This is the stem and backbone of a dial pressure gauge: it screws into the port, leads fluid to a pressure tube and carries everything else. Heights are from the stem's lower end.

- Port: M20 × 1.5, with a flat washer centred on a 6 mm spigot 2.5 mm long.
- Case: its wall crosses the stem at 35 to 38 mm, through an opening 21.6 mm wide and 22.4 deep. It seats 7.5 mm behind the stem's axis, on M4 screws at 65 and 85 mm.
- Movement: seats on the plane of the axis, from 54 mm up, on M3 screws at 58 and 72 mm.
- Tube: 14 × 3 mm flat-oval, soldered in. Its end lies at 48.4 mm, 2.6 mm left of the axis and 1 mm in front; it leaves leftward, 15 degrees upward.

Water or air to 150 °C, 1.25 MPa. A hand pushes back with 100 N at 135 mm. A spanner tightens it. 200,000 a year.

Nearly everything here is round or cut from round, so I turn it from 21 mm free-cutting brass bar, which passes the case's opening with 0.3 mm each side. A 17 mm spanner square leaves flats 12.3 mm wide. The thread ends in a 17.8 mm relief.

Above 53.5 mm only a tongue remains, 14 × 7.5 mm, its two faces being the seats for movement and case. The hand's push bends it most at the lower M3 hole: 100 × 77 / (11 × 7.5² / 6) = 75 MPa, which is safe for drawn bar. All four tapped holes go right through, so the taps have run-out.

The tube's slot is milled 3.2 × 14.2 mm, leaving 0.1 mm a side for solder. The bore is 4.2 mm and 48.5 deep, 11.5 diameters; a 3 mm drill would have to go 16. A 2 mm hole from the slot's floor meets it.

The part in CadQuery (millimetres):

```python
"""Socket."""

import cadquery as cq

CENTRE_Z = 85
STEM_W = 15.5
SOLDER_GAP = 0.1
DRILL_POINT = 0.3  # of the diameter
PAD_W = 8
BAR_D, SOCKET_L = 21, 89
BORE_D, BORE_Z = 4.2, 48.5
CROSS_HOLE_D, CROSS_HOLE_L = 2, 2.5
SPIGOT_D = 6
SPIGOT_L = 2.5
THREAD_D = 20
THREAD_Z = 18.5
RELIEF_D, COLLAR_Z, SQUARE, SQUARE_Z, SQUARE_L = 17.8, 20.5, 17, 22.5, 12
THREAD_CHAMFER, EDGE_CHAMFER = 1, 0.3
BLOCK_Z, BLOCK_WIDTH, TONGUE_Z = 38, 14, 53.5
MOUNT_D = 3
MOUNT_PITCH = 14
FIX_D = 4
FIX_PITCH = 20
TUBE_R = 36
TUBE_DEPTH = 3
TUBE_WIDTH = 14
TUBE_EDGE_R = 1.45
TUBE_W = 16.5
ROOT_ANGLE = 255
TUBE_LEAD = 7
PLATE_W = 15.5
TUBE_SEAT = (TUBE_DEPTH + 2 * SOLDER_GAP, TUBE_WIDTH + 2 * SOLDER_GAP, TUBE_EDGE_R + SOLDER_GAP)
MOUNTS = [(0, side * MOUNT_PITCH / 2 - FIX_PITCH) for side in (-1, 1)]
FIXINGS = [(0, -FIX_PITCH), (0, 0)]
FACE = cq.Location((0, STEM_W, CENTRE_Z), (1, 0, 0), 90)
ROOT = cq.Location((0, 0, 0), (0, 0, 1), ROOT_ANGLE) * cq.Location(
    (TUBE_R, TUBE_LEAD, 0), (1, 0, 0), 90
)
SEAT = FACE * cq.Location((0, 0, TUBE_W)) * ROOT


def rod(diameter, length, z=0):
    """A round feature on the Z axis, from z upward."""
    return cq.Workplane("XY", origin=(0, 0, z)).circle(diameter / 2).extrude(length)


def blind_hole(diameter, length):
    """The shape of a drilled hole up the Z axis."""
    return (
        cq.Workplane("XZ")
        .polyline([
            (0, 0),
            (diameter / 2, 0),
            (diameter / 2, length),
            (0, length + DRILL_POINT * diameter),
        ])
        .close()
        .revolve(360, (0, 0, 0), (0, 1, 0))
    )


socket = (
    rod(THREAD_D, THREAD_Z - SPIGOT_L, SPIGOT_L)
    .edges("%CIRCLE")
    .chamfer(THREAD_CHAMFER)
    .union(rod(SPIGOT_D, SPIGOT_L))
    .faces("<Z")
    .edges()
    .chamfer(EDGE_CHAMFER)
    .union(rod(RELIEF_D, COLLAR_Z - THREAD_Z, THREAD_Z))
    .union(rod(BAR_D, SOCKET_L - COLLAR_Z, COLLAR_Z))
)
socket = socket.cut(
    cq.Workplane("XY")
    .transformed(offset=(0, 0, SQUARE_Z), rotate=(0, 0, 45))
    .circle(BAR_D)
    .rect(SQUARE, SQUARE)
    .extrude(SQUARE_L)
)

# A flat tongue carries the case behind and the movement in front
socket = socket.cut(
    cq.Workplane("XY", origin=(0, 0, BLOCK_Z))
    .circle(BAR_D)
    .moveTo(0, STEM_W - PAD_W - BAR_D / 2)
    .rect(BLOCK_WIDTH, BAR_D)
    .extrude(SOCKET_L)
)
socket = socket.cut(
    cq.Workplane("XY", origin=(0, STEM_W - PLATE_W - BAR_D / 2, TONGUE_Z))
    .box(BAR_D, BAR_D, SOCKET_L, centered=(True, True, False))
)
for points, diameter in ((FIXINGS, FIX_D), (MOUNTS, MOUNT_D)):
    socket = socket.cut(
        cq.Workplane("XZ", origin=(0, STEM_W, CENTRE_Z))
        .pushPoints(points)
        .circle(diameter / 2)
        .extrude(BAR_D)
    )

# Tube seat and the passage to it
seat_width, seat_height, seat_radius = TUBE_SEAT
seat_profile = cq.Sketch().rect(seat_width, seat_height).vertices().fillet(seat_radius)
socket = socket.cut(cq.Workplane(cq.Plane(SEAT)).placeSketch(seat_profile).extrude(BAR_D))
socket = socket.cut(blind_hole(BORE_D, BORE_Z))
cross_hole = SEAT * cq.Location((0, STEM_W - TUBE_W, 0), (1, 0, 0), 180)
socket = socket.cut(
    cq.Workplane(obj=blind_hole(CROSS_HOLE_D, CROSS_HOLE_L).val().moved(cross_hole))
)

result = socket
```
